A table unit is carried by a soft strap that swings on a pivot at each side wall. This part is that pivot, and it also keeps the strap on.

The strap is silicone, 2 mm thick and 12 mm wide, with a 5.2 mm hole. The wall behind it is 2.5 mm thick with a 5.1 mm hole. The strap should stay at whatever angle it is left, by friction against the wall. Fitting is from outside only, after the housing has been closed, so nobody can reach behind the wall. There is 8 mm free inside it, and the part may stand out 8 mm.

The whole set weighs 675 g. Snatched up at three times its weight, it puts 10 N across each pivot. It is used indoors, at 5 to 40 °C. We need 40,000 a year.

Fitting from outside with no access behind means a snap. Acetal suits it: springy, tough and smooth enough for the strap to turn on.

The shank is 5 mm across and split by a 2.2 mm slit up to the head. Two barbs stand out 0.4 mm each. They are 3 mm wide, and their corners meet the round hole first: to pass its 5.1 mm each half bends in by 0.42 mm, which strains it by about 5.5%, once. Acetal yields only at about 9%.

The grip from head to barbs is 4.35 mm: 2.5 mm of wall and 1.85 mm for a 2 mm strap. That 0.15 mm of squeeze gives the friction that holds the strap's angle. The head is 13 mm across, wider than the strap, and 2.5 mm thick with a rounded rim.

Each half of the split shank has 4.5 mm² of section. With the slit square to the pull, one half may take all 10 N, which shears it at 2.2 MPa. Bending is harder on it: taken at the middle of the wall, 3.1 mm from the head, 10 N makes 31 N·mm on a section modulus of 0.74 mm³, or 42 MPa. Acetal yields at about 65 MPa, so it holds.

Slit and barbs lie across the mould's parting, so a plain two-part tool forms them without a slide.

The model, in FreeCAD:

```python
"""Strap stud."""

import FreeCAD as App
import Part
from FreeCAD import Vector

WALL = 2.5
STUD_HEAD = 13
STUD_D = 5
STRAP_T = 2
STRAP_SQUEEZE = 0.25  # under the head; the 0.1 of play at the barbs leaves 0.15 of it


def turned(profile, at=Vector(0, 0, 0)):
    """A round feature from (radius, length) corners, standing at a point."""
    points = [at + Vector(radius, 0, length) for radius, length in profile]
    face = Part.Face(Part.makePolygon(points + points[:1]))
    return face.revolve(at, Vector(0, 0, 1), 360)


def snap_bead(r, reach, catch, length, wide):
    """Two barbs with a lead-in at the end of a shank, narrow enough to pass when the shank or the hole gives."""
    bead = turned([(0, catch), (r + reach, catch), (r + reach, catch - 0.3), (r - 0.3, catch - length), (0, catch - length)])
    return bead.common(Part.makeBox(wide, 4 * r, 2 * length, Vector(-wide / 2, -2 * r, catch - length)))


r, grip = STUD_D / 2, STRAP_T - STRAP_SQUEEZE + WALL + 0.1

head = Part.makeCylinder(STUD_HEAD / 2, 2.5)
head = head.makeFillet(1.8, [e for e in head.Edges if e.CenterOfMass.z > 2.4])

shank = Part.makeCylinder(r, grip, Vector(0, 0, -grip))
shank = shank.fuse(snap_bead(r, 0.4, -grip, 2, 3))
shank = shank.rotated(Vector(0, 0, 0), Vector(0, 0, 1), 90)
shank = shank.cut(Part.makeBox(2.2, STUD_HEAD, 2 * grip, Vector(-1.1, -STUD_HEAD / 2, -2 * grip)))  # split snap shank

result = head.fuse(shank).removeSplitter()
Part.show(result)
```
